Fixtures of up to 1,500 kg are bolted to this turning face, 300 mm across, of an indexing table for welding cells. Heights count up from its underside: a slewing-bearing ring, 210 mm across with eight M10 threads on a 188 mm circle, fills 0 to 25; twelve drive rollers with 18 mm shanks, 26 long and tapped M8, hang on a 268 mm circle and each take up to 9 kN sideways, 12 mm below the underside. A 300 mm shaft seal, entered from above, grips the rim from 19 to 37, and a 140 x 10 seal, pressed into the middle, runs on a fixed 125 mm column whose top is at 40. The work face is at 47. Tilt reaches 2,250 N m, the shop's lathe swings only 280 mm, and 200 are needed yearly.

The lathe can't swing 300 mm, so I flame cut tempered 42CrMo4 plate, mill it, and grind the face, the bearing seat and the seal track. Hard chrome protects it from spatter and gives the lip a lasting track.

The 47 mm height divides well at each roller: a 28 mm stud hole from below, 9 mm of web and a 10 mm counterbore for its screw. Over the bearing 22 mm remain, with the M10 heads sunk 13. The stud holes are the critical feature, since their pitch sets the rollers' preload; they are held to a 0.032 mm zone from the bearing seat.

Fixtures get eight M12 threads and two 12 mm dowel holes on a 230 mm circle, and a 150 mm centring recess. A cone at the lower rim, 11 mm off the diameter, leads the dial into its seal. Scale marks every 3° stand above the seal.

The part in CadQuery (millimetres):

```python
"""Dial."""

from math import cos, radians, sin, tan
import cadquery as cq

LEAD_IN = 1
SEAL_LEAD = 1.5  # ISO 6194-1: each seal bore opens at 20 degrees over this length
SEAL_FLARE = SEAL_LEAD * tan(radians(20))
ROLLERS, ROLLER_CIRCLE_R, ROLLER_START = 12, 134, 15
STUD_D = 18
STUD_HOLE_DEPTH = 28
DIAL_D, DIAL_TOP = 300, 215
DIAL_UNDER = 168
DIAL_H = DIAL_TOP - DIAL_UNDER
RECESS_D, RECESS_DEPTH = 150, 7
TOOL_CIRCLE_R, TOOL_HOLES, TOOL_THREAD_DEPTH = 115, 8, 20
TOOL_DOWEL_D, TOOL_DOWEL_DEPTH = 12, 20  # H7, for ISO 8734 pins
DIAL_SCREW_R, DIAL_SCREWS, DIAL_SCREW_START, DIAL_SCREW_SINK = 94, 8, 22.5, 13
ROLLER_SCREW_BORE, ROLLER_SCREW_SINK = 16.5, 10
TICKS, TICK_STEP, TICK_W, TICK_L, TICK_DEPTH = 15, 3, 1.2, 7.5, 0.5
TICK_Z = DIAL_H - 5.5
INNER_SEAL_D, INNER_SEAL_W = 140, 10  # DIN 3760, 125 x 140 x 10
DIAL_CONE = 11
DIAL_CONE_L = 12
DIAL_BORE = 136  # the shoulder on which the inner seal stops
BEARING_D = 210
BEARING_W = 25
METRIC = {3: (0.5, 3.4, 5.5, 2.5, 6.5, 3.4), 6: (1, 6.6, 10, 5, 11, 6.5), 8: (1.25, 9, 13, 6, 14.5, 9),
          10: (1.5, 11, 16, 8, 18, 11), 12: (1.75, 13.5, 18, 10, 20, 13)}
TAP_DRILL = {3: 2.5, 6: 5, 8: 6.8, 10: 8.5, 12: 10.2}


def drill_depth(size, depth):
    """How deep the tap drill goes under a blind thread."""
    return depth + (2 if size == 3 else 3) * METRIC[size][0]


def tick_places():
    """x and y of the floor of each tick on the dial's rim."""
    angles = [radians(TICK_STEP * (k - TICKS // 2)) for k in range(TICKS)]
    return [(DIAL_D / 2 * sin(a), TICK_DEPTH - DIAL_D / 2 * cos(a)) for a in angles]


r, seat, bore, recess, c = DIAL_D / 2, BEARING_D / 2, INNER_SEAL_D / 2, RECESS_D / 2, LEAD_IN / 2
ledge = DIAL_H - RECESS_DEPTH
dial = (
    cq.Workplane("XZ")
    .polyline([(seat + LEAD_IN, 0), (r - DIAL_CONE / 2, 0), (r, DIAL_CONE_L), (r, DIAL_H - LEAD_IN), (r - LEAD_IN, DIAL_H), (recess + c, DIAL_H), (recess, DIAL_H - c),
               (recess, ledge), (bore + SEAL_FLARE, ledge), (bore, ledge - SEAL_LEAD), (bore, ledge - INNER_SEAL_W), (DIAL_BORE / 2, ledge - INNER_SEAL_W),
               (DIAL_BORE / 2, BEARING_W), (seat, BEARING_W), (seat, LEAD_IN)])
    .close()
    .revolve(360, (0, 0, 0), (0, 1, 0))
)

top = cq.Workplane("XY", origin=(0, 0, DIAL_H))
dial = (
    dial.copyWorkplane(top)
    .polarArray(ROLLER_CIRCLE_R, ROLLER_START, 360, ROLLERS)
    .cboreHole(METRIC[8][1], ROLLER_SCREW_BORE, ROLLER_SCREW_SINK)
    .copyWorkplane(top)
    .polarArray(DIAL_SCREW_R, DIAL_SCREW_START, 360, DIAL_SCREWS)
    .cboreHole(METRIC[10][1], METRIC[10][4], DIAL_SCREW_SINK)
    .copyWorkplane(top)
    .polarArray(TOOL_CIRCLE_R, DIAL_SCREW_START, 360, TOOL_HOLES)
    .cboreHole(TAP_DRILL[12], 12, TOOL_THREAD_DEPTH, drill_depth(12, TOOL_THREAD_DEPTH))
    .copyWorkplane(top)
    .polarArray(TOOL_CIRCLE_R, 90, 360, 2)
    .hole(TOOL_DOWEL_D, TOOL_DOWEL_DEPTH)
)

studs = (
    cq.Workplane("XY")
    .polarArray(ROLLER_CIRCLE_R, ROLLER_START, 360, ROLLERS)
    .circle(STUD_D / 2)
    .extrude(STUD_HOLE_DEPTH)
)
dial = dial.cut(studs)
dial = dial.faces("<Z").edges(cq.selectors.RadiusNthSelector(0)).chamfer(c)

for x, y in tick_places():
    tick = cq.Workplane("XZ", origin=(x, y, TICK_Z)).slot2D(TICK_L, TICK_W, 90).extrude(2 * TICK_DEPTH)
    dial = dial.cut(tick)

result = dial
```
